- Heights count from this gear's lower face, which rests on a half ring in the case.
- Job: the second step of a servo's gear train. It is driven at 43:12 and drives at 32:9.
- Driver: 12 teeth, module 0.15, 25°, tip Ø2.24, from -0.1 to 0.6.
- Driven wheel: 32 teeth, module 0.2, 25°, tip Ø6.5, from 0.6 to 1.6. Both are at centres of 4.05, on the same side.
- The motor's shaft ends on the same axis at -0.1, so no bearing fits below the gear.
- Above, a bronze bush with a 1.4 bore, 3.2 long, has its thrust face at 1.7.
- Case walls are 3.6 from the axis.
- 2,730 rpm; 0.047 N·m at stall; greased.
- 4,000 a year. The shop's finest hob is module 0.3.

With the motor's shaft right below, the gear can only be held from above. It therefore carries its own arbor, 1.38 across and 3.1 long, which fills the bush. A bored gear on a fixed pin would lose the core of a pinion that is just 1.5 across its roots.

The wheel has 43 teeth of module 0.15 and a face of 0.5. The pinion has 9 teeth of module 0.2 and ends at 1.65, so the end play under the bush is 0.05.

At stall the pinion's teeth carry 0.047 / 0.000816 = 58 N, centred 0.6 below the bush's mouth. That bends the arbor at about 58 x 0.6 / 0.258 = 135 MPa, which is light for hardened steel.

Both modules are finer than the shop's hobs, and the pinion's teeth end on the wheel. So wheel, pinion and arbor are one metal injection moulding in 16MnCr5, case-hardened, with arbor and shoulder ground.

The model, in CadQuery:

```python
"""Second gear. Wheel, pinion and arbor are one metal injection moulding"""

from math import acos, atan2, cos, hypot, pi, radians, sin, tan
import cadquery as cq

LEAD_IN = 0.3


class Gear:
    def __init__(self, module, teeth, shift, tip_d, backlash=0, pressure=25):
        self.module = module
        self.teeth = teeth
        self.shift = shift
        self.tip_d = tip_d
        self.backlash = backlash
        self.pressure = pressure

    @property
    def root_d(self):
        return self.module * (self.teeth - 2.5 + 2 * self.shift)


PINIONS = [Gear(0.15, 10, 0.55, 1.95, pressure=20), Gear(0.15, 12, 0.55, 2.24), Gear(0.2, 9, 0.5, 2.33),
           Gear(0.3, 8, 0.5, 3.21, 0.006), Gear(0.3, 9, 0.75, 3.61, 0.006)]
WHEELS = [Gear(0.15, 45, -1.01, 6.73, 0.035, 20), Gear(0.15, 43, -1.03, 6.44, 0.035), Gear(0.2, 32, -0.74, 6.5, 0.035),
          Gear(0.3, 22, -0.66, 6.78, 0.012), Gear(0.3, 22, -0.22, 7.08, 0.006)]
ROOT_BLEND = 0.3  # the tip radius of the basic rack, in modules
FACES, WHEEL_GAP, END_PLAY = [0.4, 0.5, 1, 1.85, 3.3], 0.1, 0.05
DECK, PROUD = 24, 0.1  # the bushes stand proud as thrust faces
STACK = [0, 1, 2, 4, 3]  # the wheels from the deck upward: the fourth lies over the output wheel
LEVELS = [DECK + PROUD + sum(FACES[j] + WHEEL_GAP for j in STACK[:STACK.index(k)]) for k in range(5)]
BUSH_BORE = 1.4
JOURNAL_PLAY = 0.02
JOURNAL_D = BUSH_BORE - JOURNAL_PLAY
ARBOR_LONG = 3.1


def polar(r, angle):
    return r * cos(angle), r * sin(angle)


def teeth(gear):
    """The outline of a spur gear with a tooth on +x: involute flanks, and the roots that the basic rack rolls out."""
    pressure, pitch_r, step = radians(gear.pressure), gear.module * gear.teeth / 2, 2 * pi / gear.teeth
    base_r, root_r, tip_r = pitch_r * cos(pressure), gear.root_d / 2, gear.tip_d / 2
    thick = gear.module * (pi / 2 + 2 * gear.shift * tan(pressure)) - gear.backlash
    blend = ROOT_BLEND * gear.module
    sunk = pitch_r - root_r - blend
    aside = thick / 2 + sunk * tan(pressure) + blend / cos(pressure)

    def on_root(slope):
        along = sunk / tan(slope)
        u, v = along + blend * cos(slope), pitch_r - sunk - blend * sin(slope)
        return hypot(u, v), (aside + along) / pitch_r - atan2(u, v)

    def on_flank(r):
        roll = acos(base_r / r)
        return r, thick / (2 * pitch_r) + tan(pressure) - pressure - tan(roll) + roll

    root = [on_root(pressure + (pi / 2 - pressure) * t) for t in (0, 0.2, 0.55)]
    flank = [root[0], *[on_flank(root[0][0] + (tip_r - root[0][0]) * t) for t in (0.2, 0.55, 1)]]
    gap = [*root, (root_r, step / 2), *[(r, step - a) for r, a in root[::-1]]]
    outline = cq.Workplane("XY")
    for mid in (k * step for k in range(gear.teeth)):
        outline = (
            outline.spline([polar(r, mid - a) for r, a in flank])
            .threePointArc(polar(tip_r, mid), polar(tip_r, mid + flank[-1][1]))
            .spline([polar(r, mid + a) for r, a in flank[::-1]])
            .spline([polar(r, mid + a) for r, a in gap])
        )
    return outline.close()


shoulder = LEVELS[4] - END_PLAY - LEVELS[1]
wheel = teeth(WHEELS[1]).extrude(FACES[1])
pinion = teeth(PINIONS[2]).extrude(shoulder)
arbor = (
    cq.Workplane("XY")
    .circle(JOURNAL_D / 2)
    .extrude(shoulder + ARBOR_LONG)
    .faces(">Z")
    .chamfer(LEAD_IN)
)

result = wheel.union(pinion).union(arbor)
```
